Four rollers carry a robot on the lower runs of its tracks, and each roller's stub axle needs a mount on the hull's flat side. The axle has an 18 mm foot with an M8 thread in its end. Measured from its centre, the hull has two M6 threads, 17 mm to either side and 24 mm up. The roller's inner face runs 12 mm from the hull, and nothing may hang more than 16 mm below the axle's centre, to keep ground clearance. When the 33.5 kg robot rests on two rollers, each takes 164 N; allow 500 N for bumps, acting upward 45 mm from the hull. Mud and water; 400 a year.

An upward blow tries to swing the bracket's foot away from the hull, about its top edge. I carry the plate 12 mm past the screws, so 500 N x 45 mm over that 12 mm puts about 940 N into each M6, which it holds easily.

A flat plate does the job: 8 mm 6061-T6, laser-cut as a triangle with 12 mm round corners. Its weakest section runs through the two M6 holes, where 500 N x 41 mm on about 400 mm³ makes some 51 MPa. It ends 12 mm below the axle and leaves 4 mm to the roller. The M8 hole is countersunk from the back, so that the plate lies flat on the hull, and the two M6 holes from the front, so that the heads stay clear of the turning roller.

CAD program (CadQuery, mm):

```python
"""Roller bracket."""

import cadquery as cq

THICK = 8
BRACKET_HOLES = [(17, 24), (-17, 24)]
CLEAR = {3: 3.4, 4: 4.5, 5: 5.5, 6: 6.6, 8: 9}  # ISO 273 medium


def sunk(body, d):
    """Clearance holes countersunk for ISO 10642 heads, at the body's points."""
    return body.cskHole(CLEAR[d], 2 * 1.12 * d, 90)


def round_cornered(points, r):
    """A convex outline that passes r outside the points."""
    return cq.Workplane("XY").polyline(points).close().offset2D(r)


bracket = round_cornered([(0, 0), *BRACKET_HOLES], 12).extrude(THICK)
bracket = sunk(
    bracket.faces(">Z").workplane(origin=(0, 0, 0)).pushPoints(BRACKET_HOLES), 6
)
bracket = sunk(bracket.faces("<Z").workplane(origin=(0, 0, 0)), 8)

result = bracket
```
